Opposite each driven horn, a fork's second cheek needs a bearing on the back of the servo. Distances run along the joint axis from the servo's middle, in mm.

- Servo: a spigot 8 across ends at 20.3. A recess in it is 5.1 across and 1.4 deep, and below that an M3 thread runs from 18.9 to 14.0.
- Cheek, in glass-filled nylon: inner face at 20.6, outer face at 24.0, bore 8.03 inside to 8.1 outside.
- The cheek swings up to 141° from straight and must stay free when the screw is tight.
- The part goes in before the horn is screwed on, and has to centre the fork.
- Radial load up to 17 N, from a stalled claw; no lubricant.
- 2,000 a year.

Acetal slides dry on nylon, and the pressure is small: 17 N on 7.8 × 3.4 mm is 0.64 MPa.

The shank is 7.8 mm across and 3.9 mm long, so it stands on the spigot while its flange stays 0.2 mm clear of the cheek. The M3 screw therefore clamps the bush and not the fork. Below the shank, a 4.9 mm nose enters the recess by 1.2 mm and centres the cheek before the horn screws go in.

The flange is 11 mm wide and keeps the cheek from sliding off. The screw head sinks into it, down to 0.3 mm above its underside, which leaves an M3 × 10 screw 4.4 mm of thread. The piece is moulded and parted under the flange, with draft on shank and nose.

The part in build123d (millimetres):

```python
"""Idler bush. The flange stands on z = 0, which lies 24.2 from the servo's middle, with +Z away from the servo. The shank runs in a fork's cheek, and the nose centres both on the servo's spigot."""

from build123d import *

DRAFT = 0.6
M3_HOLE = 3.2
M3_HEAD = 5.6
SPIGOT_FACE = 20.3
BUSH_D, BUSH_END, BUSH_FLANGE_D, BUSH_FLANGE_T, BUSH_SEAT, NOSE_D, NOSE_L = 7.8, 24.2, 11, 1.5, 0.3, 5, 1.2

with BuildPart() as bush:
    Cylinder(BUSH_FLANGE_D / 2, BUSH_FLANGE_T, align=(Align.CENTER, Align.CENTER, Align.MIN))
    fillet(bush.edges().group_by(Axis.Z)[-1], 0.5)
    for d, end in ((BUSH_D, 0), (NOSE_D, NOSE_L)):
        with BuildSketch():
            Circle(d / 2)
        extrude(amount=SPIGOT_FACE - BUSH_END - end, taper=DRAFT)
        chamfer(bush.edges().group_by(Axis.Z)[0], 0.3)
    with Locations((0, 0, BUSH_FLANGE_T)):
        CounterBoreHole(M3_HOLE / 2, M3_HEAD / 2 + 0.2, BUSH_FLANGE_T - BUSH_SEAT)

result = bush.part
```
